- An inductive sensor reads the steering angle of a small vehicle from an eccentric disc. This part holds the sensor.
- Datum: the steering axis, at the top of the steel deck.
- Disc: 10 thick, its middle 61 above the deck. Over 95° of steering its edge moves from radius 46.5 to 40.7 in front of the sensor. It must never be touched, and its largest radius is 48.
- Sensor: M12 × 1, 35 long, 24 g, with its face at radius 48, looking at the axis.
- Below the disc stands a 76 mm tube, 54 high.
- The cable may be tugged with 50 N. Vibration from driving; dry hall.
- Quantity: 150 a year.

The whole signal is 5.8 mm for 95°, so stiffness decides the thickness. The lug is a plain upright of S235, 32 wide and 4 thick, welded to the deck.

A 50 N tug at 61 mm bends it by 50 × 61³ / (3 × 210,000 × 171) = 0.1 mm, or 1.5 to 2.8° of steering. At 3 mm thickness it would be 0.25 mm.

It stands at radius 62 to 66, which leaves 14 mm to the disc at its largest radius and grips the sensor near the middle of its length. The M12 × 1 hole is tapped in the plate, so the gap is set by turning the sensor, and one nut locks it. The plate ends 16 above the hole with 8 mm corners. It is laser-cut flat, with no bend.

The part in OpenSCAD (millimetres):

```openscad
// Cam lug. x runs outward from the sensor's face, which is 48 from the steering axis;
// z is the height above the floor, and the top of the deck is at 346.

$fn = 96;

WEB_T = 4;
THICK_T = 10;
DECK_Z = 346;
HEAD_Z = [250, 400];
LEVER_Z = HEAD_Z[1] + 2;
LEVER_T = THICK_T;
STOP_Z = LEVER_Z + LEVER_T / 2;
CAM_LUG = 14;

lug_r = 16;     // half the width, and the height above the hole
corner_r = 8;
hole_d = 12;

// Places a profile (y, z) at x; it extrudes toward +x.
module wall(x, depth) {
    translate([x, 0, 0])
        rotate([90, 0, 90])
            linear_extrude(height = depth)
                children();
}

module lug_profile() {
    shoulder_z = STOP_Z + lug_r - corner_r;
    difference() {
        hull() {
            translate([-lug_r, DECK_Z])
                square([2 * lug_r, shoulder_z - DECK_Z]);
            for (side = [-1, 1])
                translate([side * (lug_r - corner_r), shoulder_z])
                    circle(r = corner_r);
        }
        translate([0, STOP_Z])
            circle(d = hole_d);
    }
}

wall(CAM_LUG, WEB_T)
    lug_profile();
```
